We have a driven half shaft and a stock 10 inch wheel, and need what joins them.

Take the wheel's middle plane as zero, outboard positive. The shaft is 25 mm up to a shoulder at −36, then 20 mm with a 6 x 6 x 36 key from −28 to +8, then an M16 thread from +17 to +43. A washer of 28 mm outside diameter and a 24 mm lock nut go on from outside, with a socket. The axle case ends at −44 and does not turn.

The wheel's disc is 10 mm thick and its inner face sits at +28. It has a 56.2 mm centre hole and four holes for M10 bolts on a 100 mm circle; the disc is 124 mm across.

Drive torque peaks at 80 Nm per wheel. Expect rain, dirt and wheel changes in the field. Two per robot, 60 a year.

Apart from the key and the bolts, everything it mates with is round and on one axis, so the hub is turned from C45 bar; then the keyway is broached and the bolt holes are drilled and tapped in a jig.

The barrel runs from the shaft's shoulder at −36 to a seat for the washer at +18. That is 1 mm beyond the end of the 20 mm journal, so the nut clamps the hub and not the shaft's step. The back face stays 8 mm clear of the axle case.

The key carries 80 Nm at 10 mm radius, or 8 kN. On a flank of about 36 × 2.5 mm that is 89 MPa, easy for C45.

The flange is 120 mm across and 12 mm thick, with the M10 threads right through it, so the wheel comes off without reaching behind. A 56 mm pilot centres the wheel before the bolts go in. Inside the pilot, a 42 mm recess leaves room for the nut and its socket.

CAD program (CadQuery, mm):

```python
"""Rear hub."""

import cadquery as cq

WHEEL_PCD, HUB_FACE, HUB_PILOT = 100, 28, 56
KEYWAY_W, KEYWAY_TO = 6, 12.8  # DIN 6885 on a 20 shaft
BEARING_W = 14
SPACER_L = 26
HUB_SEAT = 18  # the washer's seat, from the wheel's middle
HUB_BACK = HUB_SEAT - 2 * BEARING_W - SPACER_L


def hub_flange(bore):
    """The outer end: wheel flange, pilot, and the room for the nut."""
    face, pilot = HUB_FACE, HUB_PILOT / 2
    return [(59, face - 12), (60, face - 11), (60, face - 1), (59, face), (pilot, face), (pilot, face + 7), (pilot - 1, face + 8),
            (21.5, face + 8), (21, face + 7.5), (21, HUB_SEAT), (bore, HUB_SEAT)]


part = (
    cq.Workplane("XZ")
    .polyline([(10.5, HUB_BACK), (27, HUB_BACK), (28, HUB_BACK + 1), (28, HUB_FACE - 14), (30, HUB_FACE - 12), *hub_flange(10), (10, HUB_BACK + 0.5)])
    .close()
    .revolve(360, (0, 0), (0, 1))
)

keyway = (
    cq.Workplane("XY", origin=(0, 0, HUB_BACK))
    .box(KEYWAY_TO, KEYWAY_W, HUB_SEAT - HUB_BACK, centered=(False, True, False))
)
wheel_bolts = (
    cq.Workplane("XY", origin=(0, 0, HUB_FACE))
    .polarArray(WHEEL_PCD / 2, 45, 360, 4)
    .circle(10 / 2)
    .extrude(-13)
)

result = part.cut(keyway).cut(wheel_bolts)
```
